A toy quadcopter holds its height by air pressure. Its pressure sensor sits on a circuit board under a light cover, close to four rotors, and gusts or light on the sensor would read as a change of height. This part shields it.
- The sensor stands 1 mm above the board and fills 2.4 mm of its length, with its vent on top.
- Air pressure must reach the vent; gusts and light must not.
- The part is fixed to the board on both sides of the sensor, clear of its solder joints.
- An antenna wire passes overhead: stay below 7 mm above the board.
- No load but its own weight, in flight and in falls from 1 m.
- 200,000 a year, at next to no cost.

Dark grey open-cell foam does both jobs: pressure passes through its pores slowly and evenly, while gusts and light are stopped. Pale foam this thin would let some light through. It is cut on a steel-rule die from 4 mm strip.

The outline is the part seen from the side, a bridge 6.4 mm long and 3 mm high with a notch of 2.4 x 0.6 mm. One stroke therefore makes the notch as well, and the piece is then turned to stand on its two feet. Cutting it in plan would need a second operation for the recess.

The notch fits over the sensor, with 2.4 mm of foam above it. It is 0.4 mm shallower than the sensor is high, so the foam is pressed onto the vent. In a notch just as deep as the sensor, the foam would only touch, and the notch is open at both ends: about 0.1 mm of glue under the feet and 0.2 mm of scatter in the cut could leave a slit of 0.3 mm, which would let gusts and light in to the vent. At 0.6 mm deep, the notch still presses the foam on by 0.1 mm at worst; the feet are held down until the glue has set. Each foot is 2 mm long and is glued to the board. Outer corners have a 0.5 mm radius and the notch's corners 0.25 mm, since a bent steel rule can't turn a sharp corner.

The part in CadQuery (millimetres):

```python
"""Barometer foam. Open-cell foam that lies on the pressure sensor's vent and keeps rotor wash and light off it."""

import cadquery as cq

# The notch is 0.4 shallower than the sensor is high, so that the foam is pressed onto the vent
FOAM_L, FOAM_H, FOAM_T, FOAM_R, FOAM_NOTCH_L, FOAM_NOTCH_H = 6.4, 3, 4, 0.5, 2.4, 0.6

notch = cq.Workplane("XY").box(FOAM_NOTCH_L, FOAM_NOTCH_H, FOAM_T, centered=(True, False, False))

# A bridge that straddles the pressure sensor
foam = (
    cq.Workplane("XY")
    .box(FOAM_L, FOAM_H, FOAM_T, centered=(True, False, False))
    .edges("|Z")
    .fillet(FOAM_R)
    .cut(notch)
    .edges("|Z")
    .edges(
        cq.selectors.BoxSelector(
            (-FOAM_NOTCH_L / 2 - 0.1, -0.1, 0),
            (FOAM_NOTCH_L / 2 + 0.1, FOAM_NOTCH_H + 0.1, FOAM_T),
        )
    )
    .fillet(FOAM_R / 2)
)

result = foam
```
